Inside a cast silicone robot leg, something must keep the leg from shortening, twisting and folding sideways, yet let it curl downward through 90 degrees and spring back. Take the root's centre as datum, with x out along the leg and z up. The leg's middle passes (16, -5.5, 1), (27.5, -11.5, -1), (41.5, -18, -6) and (56.5, -25, -11) mm, where it is 11.5, 10, 8 and 6 mm thick. The part starts in a root insert, 4.4 mm round, whose face is at x = 4. It ends in a 3.8 mm round button at (61, -26.8, -12.7), which also holds a 1.25 mm cord tube centred 0.6 mm below its middle. Both seats will be cut to suit. The cord pulls the button toward the root with up to 50 N. We need 50 a year.

A flat strip is soft one way and stiff the other, which is what the leg asks for. At 0.2 mm thick and 4 mm wide it is (4/0.2)² = 400 times stiffer sideways than in the curl. In twist it is not: there a thin strip is only 4G/E = 4 x 75/193 = 1.55 times as stiff as in the curl, and more width hardly helps. The silicone has to share that work, so one cast leg must be loaded sideways at its foot, straight and curled, before the year's strips are cut.

About 62 mm of it is free to bend. Through 90 degrees that is a mean radius of 39 mm and a strain of 0.1/39 = 0.26%. The leg tapers, so it curls unevenly, and where it curls tightest the strain reaches 0.35%. That is 70% of the 0.5% at which 301 spring steel yields. The 50 N pull puts 50 / (0.2 x 2) = 125 MPa on the narrow end.

The strip swings 27 mm sideways. That curve is cut into the flat outline by laser, so the strip needs no edgewise bending, only rolling at about 10 mm radius. Beyond the root it lies 0.7 mm above the leg's middle, away from the cord, for more leverage. The ends narrow to 3 mm at the root and 2 mm at the button, which leaves walls round their slots.

CAD program (FreeCAD, mm):

```python
"""Left front backbone."""

import math
import FreeCAD as App
import Part
from FreeCAD import Vector

CLEARANCE = 41  # floor of the hub above the ground
ROOT_Z = 9
ROOT_PITCH = 25
BLADE_L = 4
LEGS = {
    "left front": dict(rows=[(16, -5.5, 1), (27.5, -11.5, -1), (41.5, -18, -6), (56.5, -25, -11)],
                       foot=(74, -31.5, 4.5), bends=(20, 32, 48), anchor=69),
}
LEG_NECK, LEG_STEP = 4, 2.5  # straight length at the root; how far before and behind a place the leg's direction is taken
BACKBONE_T, BACKBONE_W, BACKBONE_ROOT_W, BACKBONE_END_W, BACKBONE_BEND_R = 0.2, 4, 3, 2, 10
BACKBONE_RISE = 0.7
BACKBONE_SEAT = 4
FIRST_BEND = 7.5
ANCHOR_RUN = 6
BACKBONE_MID_R = BACKBONE_BEND_R + BACKBONE_T / 2


def smooth(rows, run):
    """A smooth curve through the rows, as a function of the distance along them."""
    rates = [[(v - u) / (t - s) for u, v in zip(a, b)] for a, b, s, t in zip(rows, rows[1:], run, run[1:])]
    steps = [t - s for s, t in zip(run, run[1:])]
    inner = [[(p * k + q * h) / (h + k) for p, q in zip(a, b)] for a, b, h, k in zip(rates, rates[1:], steps, steps[1:])]
    slopes = [rates[0], *inner, rates[-1]]

    def row_at(s):
        i = min(max(sum(r <= s for r in run) - 1, 0), len(steps) - 1)
        t, h = (s - run[i]) / steps[i], steps[i]
        return Vector(*[(1 + 2 * t) * (1 - t) ** 2 * a + t * (1 - t) ** 2 * h * p + t * t * (3 - 2 * t) * b + t * t * (t - 1) * h * q
                        for a, b, p, q in zip(rows[i], rows[i + 1], slopes[i], slopes[i + 1])])

    return row_at


def distances(points):
    run = [0]
    for a, b in zip(points, points[1:]):
        run.append(run[-1] + math.dist(a, b))
    return run


def place(at, ahead):
    """A placement with z ahead and x up."""
    x_dir = ahead.cross(Vector(0, 1, 0))
    return App.Placement(at, App.Rotation(x_dir, ahead.cross(x_dir), ahead, "ZXY"))


def spine(kind):
    """A leg's length, and a function that gives the place of its section anywhere along it."""
    x, y, d = LEGS[kind]["foot"]
    pitch = math.radians(ROOT_PITCH)
    z = (d / 2 - CLEARANCE - ROOT_Z + x * math.sin(pitch)) / math.cos(pitch)
    rows = [(0, 0, 0), (LEG_NECK, 0, 0), *LEGS[kind]["rows"], (x, y, z)]
    run = distances(rows)
    row_at = smooth(rows, run)

    def section(s):
        reach = min(LEG_STEP, s + 0.01, run[-1] - s + 0.01)
        return place(row_at(s), row_at(s + reach) - row_at(s - reach))

    return run[-1], section


def anchor_place(kind):
    """The anchor button lies in the leg's middle and points to the foot: z runs that way, x is up."""
    length, section = spine(kind)
    at = section(LEGS[kind]["anchor"]).Base
    return place(at, section(length).Base - at)


def backbone_corners(kind):
    """A run from a seat in the root insert to the anchor button."""
    section = spine(kind)[1]
    anchor = anchor_place(kind)
    return [Vector(BLADE_L - BACKBONE_SEAT, 0, 0), Vector(FIRST_BEND, 0, 0),
            *[section(s).multVec(Vector(BACKBONE_RISE, 0, 0)) for s in LEGS[kind]["bends"]],
            *[anchor.multVec(Vector(BACKBONE_RISE, 0, z)) for z in (-ANCHOR_RUN, 0)]]


def backbone_flat(kind):
    """The backbone laid flat, u along its side view and v across: its outline, and for each bend its u and its angle upward."""
    corners = backbone_corners(kind)
    steps = [b - a for a, b in zip(corners, corners[1:])]
    slopes = [math.atan2(step.z, step.x) for step in steps]
    turns = [0, *(b - a for a, b in zip(slopes, slopes[1:])), 0]
    saved = [BACKBONE_MID_R * (math.tan(abs(t) / 2) - abs(t) / 2) for t in turns]
    us = [0]
    for step, a, b in zip(steps, saved, saved[1:]):
        us.append(us[-1] + math.hypot(step.x, step.z) - a - b)
    middle = [Vector(u, corner.y, 0) for u, corner in zip(us, corners)]
    aheads = [(b - a).normalize() for a, b in zip(middle, middle[1:])]
    lefts = [Vector(-ahead.y, ahead.x, 0) for ahead in aheads]
    mitres = [(a + b) * (1 / (1 + a.dot(b))) for a, b in zip([lefts[0], *lefts], [*lefts, lefts[-1]])]
    widths = [BACKBONE_ROOT_W] * 2 + [BACKBONE_W] * len(LEGS[kind]["bends"]) + [BACKBONE_END_W] * 2
    left, right = ([p + mitre * (side * w / 2) for p, mitre, w in zip(middle, mitres, widths)] for side in (1, -1))
    return [*right, *left[::-1]], [(u, math.degrees(t)) for u, t in zip(us[1:-1], turns[1:-1])]


def bent_line(points, rise):
    """The edges of a line through the points in the side view, rounded at the bends and raised by so much."""
    aheads = [(b - a).normalize() for a, b in zip(points, points[1:])]
    ups = [Vector(-ahead.z, 0, ahead.x) for ahead in aheads]
    edges, start = [], points[0] + ups[0] * rise
    for corner, a, b, up_a, up_b in zip(points[1:-1], aheads, aheads[1:], ups, ups[1:]):
        reach = BACKBONE_MID_R * math.tan(a.getAngle(b) / 2)
        side = 1 if up_a.dot(b) > 0 else -1
        center = corner - a * reach + up_a * (side * BACKBONE_MID_R)
        first = corner - a * reach + up_a * rise
        middle = center + (up_a + up_b).normalize() * (rise - side * BACKBONE_MID_R)
        last = corner + b * reach + up_b * rise
        edges += [Part.LineSegment(start, first).toShape(), Part.Arc(first, middle, last).toShape()]
        start = last
    edges.append(Part.LineSegment(start, points[-1] + ups[-1] * rise).toShape())
    return edges


def point_along(edges, s):
    for edge in edges:
        if s <= edge.Length:
            break
        s -= edge.Length
    return edge.valueAt(edge.getParameterByLength(s))


def backbone(kind):
    """A sheet bent to the leg's side view, and trimmed to the strip's outline."""
    corners, (outline, bends) = backbone_corners(kind), backbone_flat(kind)
    anchor = anchor_place(kind)
    side_view = [Vector(p.x, 0, p.z) for p in (*corners[:-1], anchor.multVec(Vector(BACKBONE_RISE, 0, 10)))]
    chord = (side_view[-1] - side_view[0]).normalize()
    normal = chord.cross(Vector(0, 1, 0))
    edge, stations = [], [u + share * BACKBONE_MID_R * math.radians(angle) for u, angle in bends if abs(angle) > 10 for share in (-0.5, -0.25, 0, 0.25, 0.5)]
    for a, b in zip(outline, [*outline[1:], outline[0]]):
        crossings = sorted((u - a.x) / (b.x - a.x) for u in stations if min(a.x, b.x) + 0.3 < u < max(a.x, b.x) - 0.3)
        edge += [a + (b - a) * t for t in (0, *crossings)]

    top = bent_line(side_view, BACKBONE_T / 2)
    bottom = bent_line(side_view, -BACKBONE_T / 2)
    root_end = Part.makeLine(bottom[0].valueAt(bottom[0].FirstParameter), top[0].valueAt(top[0].FirstParameter))
    foot_end = Part.makeLine(top[-1].valueAt(top[-1].LastParameter), bottom[-1].valueAt(bottom[-1].LastParameter))
    profile = Part.Face(Part.Wire([*top, foot_end, *bottom[::-1], root_end]))
    profile.translate(Vector(0, -50, 0))
    sheet = profile.extrude(Vector(0, 100, 0))

    path = bent_line(side_view, 0)
    points = [chord * point_along(path, p.x).dot(chord) + Vector(0, p.y, 0) - normal * 50 for p in edge]
    trim = Part.Face(Part.makePolygon([*points, points[0]])).extrude(normal * 100)
    button = Part.makeBox(10, 10, 5, Vector(-5, -5, 0)).transformed(anchor.toMatrix())
    return sheet.common(trim).cut(button)


result = backbone("left front")
Part.show(result)
```
